A laptop's graphics chip is held against its cooling plate by two screws on a diagonal, with one spring for each. Design that spring. Taking the plate's centre as datum, it sits on the plate's top over three copper bosses, staked to fill 2.3 mm holes at x = 12 mm and y = 1.5, 7.25 and 13 mm. Its screw is at (25.5, 35.8) mm, with a 3 mm shoulder and a 4.5 mm head. With the shoulder seated on its post, the underside of the head stops 0.8 mm above the plate's top. The spring must then push with 10 to 25 N, and the screw must be able to tilt in it. The plate's edges are at x = 15 mm and y = 19.5 mm, and a heat pipe fills the middle out to x = 3.7 mm. Yearly need: 400,000.

The screw is well outside the plate, so the spring is a spine along the bosses with one long arm. The spine bends off at a knee 18.5 mm up from the plate's centre line; from there the arm runs 22 mm at 38 degrees to the screw.

A step just past the knee lifts the arm by 1.62 mm, which puts its top 2.3 mm above the plate. The screw then draws it down 1.5 mm. Without the step, the 0.7 mm strip would lie below the seated head and carry nothing.

In full-hard 301 stainless, 6 mm wide and 0.7 mm thick, the arm gives 3 x 190,000 x 0.1715 / 20.5³ = 11.3 N/mm, or 17 N. The bending stress at the step is 17 x 20.5 / 0.49, about 710 MPa, and local peaks will be higher, so hard strip is needed. It is stamped and formed in a progressive die, with a 2.8 mm inside bend radius, four thicknesses. The tip hole is 3.4 mm, for tilt.

The part in CadQuery (millimetres):

```python
"""GPU spring. The knee is its origin, and the arm runs along y."""

from math import cos, radians, sin, tan
import cadquery as cq

GPU_PLATE = (30, 39)
RIVET_HOLE = 2.3
GPU_SPRING_T, GPU_SPRING_W, GPU_TAIL_Y, GPU_KNEE_Y = 0.7, 6, -5, 18.5
GPU_ARM_ANGLE, GPU_ARM_L, GPU_JOGGLE_Y = 38, 22, 1.5
GPU_SPRING_X = (GPU_PLATE[0] - GPU_SPRING_W) / 2
GPU_RIVETS = [(GPU_SPRING_X, 1.5 + 5.75 * i) for i in range(3)]
GPU_ARM = cq.Location(cq.Vector(GPU_SPRING_X, GPU_KNEE_Y, 0), cq.Vector(0, 0, 1), -GPU_ARM_ANGLE)
JOGGLE_ANGLE, JOGGLE_R, JOGGLE_FLAT = 35, 4, 1.2  # radius and flat in thicknesses
TIP_HOLE = 3.4


def joggle_size(t):
    """Run and rise of the step in a spring arm."""
    a, sweep_r = radians(JOGGLE_ANGLE), (2 * JOGGLE_R + 1) * t
    return sweep_r * sin(a) + JOGGLE_FLAT * t * cos(a), sweep_r * (1 - cos(a)) + JOGGLE_FLAT * t * sin(a)


def joggled_strip(t, start, reach=40):
    """A wide strip that steps up at y = start."""
    run, rise = joggle_size(t)
    r, end = JOGGLE_R * t, start + run
    across, up = sin(radians(JOGGLE_ANGLE)), 1 - cos(radians(JOGGLE_ANGLE))
    return (
        cq.Workplane("YZ")
        # underside
        .moveTo(-reach, 0)
        .lineTo(start, 0)
        .tangentArcPoint((start + (r + t) * across, (r + t) * up), relative=False)
        .lineTo(end - r * across, rise - r * up)
        .tangentArcPoint((end, rise), relative=False)
        .lineTo(reach, rise)
        # top
        .lineTo(reach, rise + t)
        .lineTo(end, rise + t)
        .tangentArcPoint((end - (r + t) * across, rise + t - (r + t) * up), relative=False)
        .lineTo(start + r * across, t + r * up)
        .tangentArcPoint((start, t), relative=False)
        .lineTo(-reach, t)
        .close()
        .extrude(reach, both=True)
    )


def gpu_spring_plan(height):
    """The outline of the spring with its holes, extruded to height."""
    half, x = GPU_SPRING_W / 2, GPU_SPRING_X
    mitre = half * tan(radians(GPU_ARM_ANGLE / 2))
    right, tip, end, left = [
        (GPU_ARM * cq.Location(cq.Vector(side, y, 0))).toTuple()[0][:2]
        for side, y in ((half, GPU_ARM_L), (0, GPU_ARM_L), (0, GPU_ARM_L + half), (-half, GPU_ARM_L))
    ]
    knee = cq.selectors.BoxSelector(
        (x - half - 1, GPU_KNEE_Y - mitre - 1, -1),
        (x + half + 1, GPU_KNEE_Y + mitre + 1, height + 1),
    )
    return (
        cq.Workplane("XY")
        .moveTo(x - half, GPU_TAIL_Y)
        .lineTo(x + half, GPU_TAIL_Y)
        .lineTo(x + half, GPU_KNEE_Y - mitre)
        .lineTo(*right)
        .threePointArc(end, left)
        .lineTo(x - half, GPU_KNEE_Y + mitre)
        .close()
        .pushPoints(GPU_RIVETS)
        .circle(RIVET_HOLE / 2)
        .pushPoints([tip])
        .circle(TIP_HOLE / 2)
        .extrude(height)
        .edges("|Z and <Y")
        .fillet(0.5)
        .edges("|Z")
        .edges(knee)
        .fillet(1)
    )


result = (
    gpu_spring_plan(3)
    .translate((-GPU_SPRING_X, -GPU_KNEE_Y, 0))
    .rotate((0, 0, 0), (0, 0, 1), GPU_ARM_ANGLE)
    .intersect(joggled_strip(GPU_SPRING_T, GPU_JOGGLE_Y))
)
```
